Above the feed screw of a rice hopper turns a loose stirrer that keeps hot rice from arching; this is its shaft, made 1,200 times a year. It lies in two open plastic cradles centred 107.5 mm each side of the middle. Each is about 2.6 mm thick at the journal and has a slot 10.4 mm wide. Eight 6 mm bars cross the shaft through its axis and are welded in. From the middle, four sit at -12, -4, 4 and 12 mm, at 0, 90, 45 and 135°; four more at -64, -38, 38 and 64 mm, at 20, 110, 65 and 155°. The screw pushes the middle bars at their tips, 65 mm out, at under 4 rpm; allow 50 N. It is lifted out by hand and washed every day.

Food contact, welding and daily washing point to stainless 304. The shape is round with cross holes, so it is turned from bright bar and then drilled in an indexing jig that sets the eight angles.

The diameter follows from the holes. At 14 mm, a 6.1 mm hole leaves about 4 mm of steel on each side. The four middle bars are 8 mm apart, so 1.9 mm remains between neighbouring holes; their different angles keep the cuts from lining up.

Bending is mild: 50 N in the middle of a 215 mm span gives 2.7 N m, under 35 MPa even if the welded bars carry nothing.

The journals are 10 mm, loose in the 10.4 mm slots, so rice starch does not lock them. Shoulders at 105.8 mm leave about 0.4 mm to each cradle and keep the shaft central. It ends at 112 mm, with chamfers that help it into the slots by feel.

The part in CadQuery (millimetres):

```python
"""Stirrer shaft."""

from math import cos, radians, sin
import cadquery as cq

STIRRER_D = 14
STIRRER_JOURNAL_D = 10
STIRRER_SHOULDER = 105.8
STIRRER_HALF = 112
TINE_HOLE = 6.1
TINES = [(-12, 0), (4, 45), (-4, 90), (12, 135)]  # place along the shaft and angle; the screw's flight drives these, as a worm its wheel
SIDE_TINES = [(-64, 20), (-38, 110), (38, 65), (64, 155)]


def on_tine(z, angle):
    """The middle of a tine, in the stirrer's own frame."""
    return cq.Plane((0, 0, z), (0, 0, 1), (cos(radians(angle)), sin(radians(angle)), 0))


def make_stirrer_shaft():
    r, journal = STIRRER_D / 2, STIRRER_JOURNAL_D / 2
    end = [(0, STIRRER_HALF), (journal - 1, STIRRER_HALF), (journal, STIRRER_HALF - 1), (journal, STIRRER_SHOULDER), (r - 1, STIRRER_SHOULDER), (r, STIRRER_SHOULDER - 1)]
    shaft = (
        cq.Workplane("XZ")
        .polyline(end + [(u, -v) for u, v in reversed(end)])
        .close()
        .revolve(360, (0, 0, 0), (0, 1, 0))
    )
    for tine in TINES + SIDE_TINES:
        shaft = shaft.cut(hole(on_tine(*tine), TINE_HOLE))
    return shaft


def hole(plane, d, reach=8):
    """A round hole square to the plane, which goes as far as reach to each side of it."""
    return cq.Workplane(plane).circle(d / 2).extrude(reach, both=True)


result = make_stirrer_shaft()
```
